Inside a robot's helmet one piece carries everything: shell, ears, camera and lamp. It stands in the neck tube. Heights are from the neck drive's flange, and widths from the neck axis.

- Neck tube: 62 mm bore, top edge at 60 mm, M4 screw holes through its left and right sides at 42 and 53 mm.
- Camera: held from behind by two M3 screws at ±22.5 mm, height 141.5.
- Ears: one M3 screw each, coming in from the side at ±74 mm, height 131.5.
- Rear shell: M3 screws from behind at ±36 mm, height 109.5, and on the axis at 169.5. Its seats lie 4 mm behind the axis.
- Lamp, 60 × 10 mm, on the front at 119.5.
- Two thin cables come up the tube and go to camera and lamp.
- Four shell posts pass at ±46 mm, heights 71.5 and 191.5.
- The head weighs about 1 kg. 300 a year.

All the fixings either cross one upright plane or lie in it, so a flat plate does the job: 8 mm of 6061-T6, milled on both sides and tapped in its edges.

Its lower tongue is 61.4 mm wide. Measured across the corners that is √(61.4² + 8²) = 61.9 mm, which just enters the 62 mm tube. Two M4 screws on each side pull into the tongue's edges.

Above the tube the plate widens to 92 mm for the rear shell's screws, and two arms reach out to ±74 mm for the ears. It ends at 177.5 mm, below the upper posts, and is still narrow where the lower ones pass.

A slot 24 mm wide, open at the bottom and reaching up to 98 mm, lets the cables rise and change sides. Two small holes above it take a cable tie.

The part in OpenSCAD (millimetres):

```openscad
// Head bracket. Stands in the neck post and carries the helmet, the ears, the camera and the eye lamp

$fn = 96;
eps = 0.01;

FLANGE_PROUD = 2;
PITCH = [[2, 0.4], [2.5, 0.45], [3, 0.5], [4, 0.7], [5, 0.8], [6, 1]];
CLEARANCE = [[2, 2.4], [2.5, 2.9], [3, 3.4], [4, 4.5], [5, 5.5], [6, 6.6]];
HEIGHT = 1400;
LEG = 686.5;
MOUNT_DEPTH = 46;
FRAME_TOP = 444;
NECK_FACE = FRAME_TOP + MOUNT_DEPTH + FLANGE_PROUD;

HEAD_TOP = HEIGHT - LEG - NECK_FACE;
NECK_POST = 60;
EAR_Z = HEAD_TOP - 90;
EAR_X = 74;
POST_SCREW_Z = [42, 53];
TONGUE = 61.4;
HEAD_TIE_Z = 103;
SKULL_SCREWS = [[-36, HEAD_TOP - 112], [36, HEAD_TOP - 112], [0, HEAD_TOP - 52]];
CAMERA_Z = HEAD_TOP - 80;
CAMERA_SCREWS = [-22.5, 22.5];

top = HEAD_TOP - 44;
low = POST_SCREW_Z[0] - 6;
thickness = 8;
half_width = 46;
corner_r = 5.5;
slot_length = 76;
slot_width = 24;

// A hole that goes down from the origin.
module drill(d, depth) {
    translate([0, 0, -depth])
        cylinder(d = d, h = depth + eps);
}

// Blind tapped hole; the core hole runs on under the thread.
module tap(thread, depth) {
    pitch = lookup(thread, PITCH);
    drill(thread, depth);
    drill(thread - pitch, depth + 2 * pitch);
}

// Places round a cylinder that look outward.
module radial(d, count, z, start = 0) {
    for (k = [0 : count - 1])
        rotate([0, 0, start + 360 * k / count])
            translate([d / 2, 0, z])
                rotate([0, 90, 0])
                    children();
}

module outline() {
    // rounds the inner corners
    offset(r = -corner_r) offset(delta = corner_r) {
        // tongue
        translate([-TONGUE / 2, low])
            square([TONGUE, EAR_Z - low]);
        // head
        hull() {
            polygon([
                [-TONGUE / 2, NECK_POST + 22],
                [TONGUE / 2, NECK_POST + 22],
                [half_width, EAR_Z - 30],
                [-half_width, EAR_Z - 30]
            ]);
            for (way = [-1, 1])
                translate([way * (half_width - corner_r), top - corner_r])
                    circle(r = corner_r);
        }
        // ears
        translate([-EAR_X, EAR_Z - 8])
            square([2 * EAR_X, 16]);
    }
}

module neck_slot() {
    hull()
        for (way = [-1, 1])
            translate([0, NECK_POST + way * (slot_length - slot_width) / 2])
                circle(d = slot_width);
}

module plate() {
    difference() {
        outline();
        neck_slot();
        for (x = CAMERA_SCREWS)
            translate([x, CAMERA_Z]) circle(d = lookup(3, CLEARANCE));
        for (at = SKULL_SCREWS)
            translate(at) circle(d = 3);
        for (x = [-4.5, 4.5])
            translate([x, HEAD_TIE_Z]) circle(d = 5);  // for a cable tie
    }
}

difference() {
    rotate([90, 0, 0])
        linear_extrude(height = thickness, center = true)
            plate();
    for (z = POST_SCREW_Z)
        radial(TONGUE, 2, z) tap(4, 8);
    radial(2 * EAR_X, 2, EAR_Z) tap(3, 7);
}
```
